An insulator of moulded resin, 40 mm high with end faces 40 across, holds a busbar off an earthed rail and needs an M8 thread in the middle of each end face, both on one axis, for screws that enter 11 mm. In the mould a threaded pin draws this part against a flat seat, level with the end face, while resin is pressed round it; later its screw is tightened to 17 N·m, and a short circuit tips the insulator with an estimated 162 N·m, which over half the face pulls the screw with 162 / 0.020 = 8.1 kN. One thread is live and the other earthed, with 8 kV of impulse between them, indoors at -5 to 40 °C, and we need 24,000 a year.

The thread must not turn in the resin, pull out of it or fill with it. I start from brass hexagon, 17 across flats: the flats that stop it turning come with the bar, and only the ends, thread and neck are cut.

The neck is 13 in diameter and 4 wide, starting 8 from the face. Resin fills it and holds the shoulder behind, which has 250 - 133 = 117 mm², so 8.1 kN presses the resin at 69 MPa. Round the M8 thread the neck keeps 82 mm² of brass, at 98 MPa, about a third of its yield.

The thread is 13 deep, 2 more than the screw needs. The drill's point stops about 0.9 short of the far end, so no resin enters there. The face end keeps its full hexagon to sit flat in the mould. At 17 long, two inserts leave 6 of resin between them. The brass stays bare.

The model, in FreeCAD:

```python
"""Insert."""

import math
import FreeCAD as App
import Part
from FreeCAD import Vector

INSERT_FLATS, INSERT_LENGTH = 17, 17
INSERT_NECK, INSERT_NECK_AT, INSERT_NECK_WIDE = 13, 8, 4  # anchors it in the resin
INSERT_THREAD, INSERT_THREAD_DEEP = 8, 13
INSERT_DRILL_DEEP = 14.9
TAP_DRILL = {6: 5, 8: 6.8, 10: 8.5, 12: 10.2}
DRILL_POINT = 140
EDGE_BREAK = 0.3  # at the mouths of holes and on turned edges
HEXAGON_CHAMFER = 30  # degrees


def turned(section):
    """A solid of revolution about z from a half section of (radius, height) points."""
    points = [Vector(0, r, z) for r, z in section]
    face = Part.Face(Part.makePolygon(points + points[:1]))
    return face.revolve(Vector(0, 0, 0), Vector(0, 0, 1), 360)


def tapped(thread, deep, drilled):
    """Half section of a countersunk, blind tapped hole that runs up from the origin."""
    major, core = thread / 2, TAP_DRILL[thread] / 2
    point = core / math.tan(math.radians(DRILL_POINT / 2))
    return [(0, 0), (major + EDGE_BREAK, 0), (major, EDGE_BREAK), (major, deep), (core, deep), (core, drilled), (0, drilled + point)]


def hexagon(flats, high, square_foot=False):
    """A hexagon on z = 0 with its corners turned off, at both ends or at the top alone."""
    outside = flats * 0.6
    drop = (outside - flats / 2) * math.tan(math.radians(HEXAGON_CHAMFER))
    foot = [(outside, 0)] if square_foot else [(flats / 2, 0), (outside, drop)]
    corner = flats / math.sqrt(3)
    corners = [Vector(corner * math.cos(math.radians(a)), corner * math.sin(math.radians(a)), 0) for a in range(0, 360, 60)]
    head = Part.Face(Part.makePolygon(corners + corners[:1])).extrude(Vector(0, 0, high))
    return head.common(turned([(0, 0), *foot, (outside, high - drop), (flats / 2, high), (0, high)]))


def insert_blank():
    """The insert's outside: a hexagon against turning, with a neck against pulling out."""
    blank = hexagon(INSERT_FLATS, INSERT_LENGTH, square_foot=True)
    base = Vector(0, 0, INSERT_NECK_AT)
    ring = Part.makeCylinder(INSERT_FLATS, INSERT_NECK_WIDE, base)
    ring = ring.cut(Part.makeCylinder(INSERT_NECK / 2, INSERT_NECK_WIDE, base))
    return blank.cut(ring)


hole = turned(tapped(INSERT_THREAD, INSERT_THREAD_DEEP, INSERT_DRILL_DEEP))

result = insert_blank().cut(hole)
Part.show(result)
```
